Three joints of a drone's camera mount each need a cover against spray and sand, so 120 a year. At each joint an arm, 13 mm wide and 4 mm thick, comes in from one side and ends 12 mm past the joint's axis. On its outer face lies a round circuit board or weight, 21 mm across and 1 mm thick. Against its inner face sits a round part: a sleeve 30 mm across at one joint, a motor of 26 mm at the next and a pivot of 24 mm at the last. Measured from the arm's inner face, a shaft end and the lead that bends into it rise to 9 mm. A flat lead, 2 mm wide and 0.3 mm thick, comes in along the arm's outer face. Two M2 threads in the arm, 14 mm from the axis on the side it comes from and 4.2 mm either side of its middle, are free for the cover. Its weight hangs on small motors.

Low weight and a hollow, notched shape point to printed nylon. The cap is a round cup 30 mm across and 11 mm high with 1.2 mm walls, so there is 9.8 mm of height inside, and the bent lead keeps 0.8 mm of air. The outer edge is rounded by 2 mm.

A slot 13.6 mm wide and 4 mm deep lets the arm in. The cap must not press on the board, so it stands on the arm at both sides of it: on a 1.2 mm strip at the arm's tip, and on a lug where the arm comes in.

The lug is 3 mm thick and takes the two M2 screws in 2.4 mm holes. Wells of 4.5 mm sink their heads. A passage 3 mm wide and 1.8 mm high under the lug lets the flat lead through between the screws without a pinch. Left empty, it would also let in spray and sand: the lead fills 0.6 of its 5.4 mm², and 4.8 mm² would stay open toward the board. So when the cap is on, the passage and the 0.3 mm gap at each side of the arm are filled with neutral-cure silicone, which peels off for a repair.

A plain mouth, 27.6 mm wide, would leak too. Only the sleeve would cover it: a ring 0.8 mm wide would stay open round the motor and one of 1.8 mm round the pivot. So the cap has a lip inside its mouth, 1 mm thick and 22 mm across inside, cut out for the arm with 0.3 mm of play. It adds 0.15 g. The lip passes the 21 mm board and rests on the edge of the motor or pivot. A thin coat of the silicone on the arm's tip, put on just before the cap, fills the play there.

CAD program (build123d, mm):

```python
"""Joint cap. Covers an arm's end and the board on it; the arm comes in from -x."""

from build123d import *

BAR_W = 13
BAR_T = 4
BAR_END = 12
AXIS_BOARD_D = 21
CAP_SCREW = (-14, 4.2)
CAP_LUG_T = 3
CAP_D = 30
CAP_H = 11
CAP_WALL = 1.2
LIP_D = 22
LIP_T = 1
FLEX_W = 2
UP = (Align.CENTER, Align.CENTER, Align.MIN)
CUT = Mode.SUBTRACT


def both_sides(x, y):
    return [(x, y), (x, -y)]


CAP_HOLES = both_sides(*CAP_SCREW)


def circles(places, d, plane=Plane.XY):
    with BuildSketch(plane) as sketch:
        with Locations(*places):
            Circle(d / 2)
    return sketch.sketch


with BuildPart() as cap:
    Cylinder(CAP_D / 2, CAP_H, align=UP)
    fillet(cap.edges().group_by(Axis.Z)[-1], 2)
    Cylinder(CAP_D / 2 - CAP_WALL, CAP_H - CAP_WALL, align=UP, mode=CUT)
    Box(CAP_D, BAR_W + 0.6, BAR_T, align=(Align.MAX, Align.CENTER, Align.MIN), mode=CUT)
    with BuildSketch():  # the lip closes the mouth round the motor or pivot, and leaves room for the arm
        Circle(CAP_D / 2 - 0.8)
        Circle(LIP_D / 2, mode=CUT)
        with Locations((BAR_END + 0.3, 0)):
            Rectangle(CAP_D, BAR_W + 0.6, align=(Align.MAX, Align.CENTER), mode=CUT)
    extrude(amount=LIP_T)
    inner = AXIS_BOARD_D / 2 + 0.3
    with BuildSketch(Plane.XY.offset(BAR_T)):  # it stands on the arm at both sides of the board
        Circle(CAP_D / 2 - 0.8)
        Rectangle(2 * inner, CAP_D, mode=CUT)
        Rectangle(CAP_D, BAR_W + 1, mode=Mode.INTERSECT)
    extrude(amount=CAP_H - CAP_WALL - BAR_T + 0.2)
    with BuildSketch(Plane.XY.offset(BAR_T)):  # the screws' lug
        with Locations((CAP_SCREW[0], 0)):
            RectangleRounded(-2 * (inner + CAP_SCREW[0]), BAR_W + 0.6, 2)
    extrude(amount=CAP_LUG_T)
    with Locations((0, 0, BAR_T)):  # the lead's way, filled with silicone once the cap is on
        Box(CAP_D, FLEX_W + 1, 1.8, align=(Align.MAX, Align.CENTER, Align.MIN), mode=CUT)
    extrude(circles(CAP_HOLES, 2.4), CAP_H, mode=CUT)
    extrude(circles(CAP_HOLES, 4.5, Plane.XY.offset(BAR_T + CAP_LUG_T)), CAP_H, mode=CUT)

result = cap.part
```
